An encoder's cover is screwed to a flat pad on a motor that gets hosed down. The joint between them needs a flat seal to IP67.

- Cover flange: 90 mm square, with corners cut on a 104 mm circle and rounded 4 mm.
- The cover's opening is 73.5 mm across, on the same centre.
- Four metal feet, 8 mm across, stand on a 92 mm circle at 45° to the sides. They rest on the pad and keep the faces 0.8 mm apart. An M4 screw passes through each.
- The screw holes are not sealed.
- Some oil mist; up to about 90 °C.
- The seal is renewed whenever the encoder is serviced.
- 3,000 a year, plus spares.

The metal feet fix the gap, so thickness alone sets the squeeze. A 1 mm sheet pressed to 0.8 mm is squeezed by 20%, whoever tightens the screws. NBR stands the oil mist and the temperature, though 90 °C is near its upper end for long service.

The outline follows the cover's flange, and the hole matches its 73.5 mm opening. At the feet I cut notches 8.6 mm wide that run out through the corners. Water that comes down a screw hole then stays outside the seal. Between notch and opening 5 mm of rubber remains, and 8 mm along the sides.

Flat, with no small holes, it is cut from sheet with a steel-rule die, which is cheap enough for a part that is thrown away at each service.

The model, in CadQuery:

```python
"""Cover gasket."""

import cadquery as cq

GASKET_T = 1
FLANGE_R = 4
CAP_AF = 90
CAP_CORNER_D = 104
CAP_PCD = 92
CAP_FOOT_D = 8
CAP_ID = 73.5


def cut_square(side, corner_d, radius, thickness):
    """A square whose corners are cut off on a circle."""
    return (
        cq.Workplane("XY")
        .rect(side, side)
        .extrude(thickness)
        .intersect(cq.Workplane("XY").circle(corner_d / 2).extrude(thickness))
        .edges("|Z")
        .fillet(radius)
    )


def notches(pcd, count, start, width, thickness):
    """U-shaped notches round the places, open along the radius."""
    return (
        cq.Workplane("XY")
        .polarArray(pcd / 2 + width, start, 360, count)
        .slot2D(3 * width, width)
        .extrude(thickness)
    )


gasket = (
    cut_square(CAP_AF, CAP_CORNER_D, FLANGE_R, GASKET_T)
    .cut(cq.Workplane("XY").circle(CAP_ID / 2).extrude(GASKET_T))
    .cut(notches(CAP_PCD, 4, 45, CAP_FOOT_D + 0.6, GASKET_T))
)

result = gasket
```
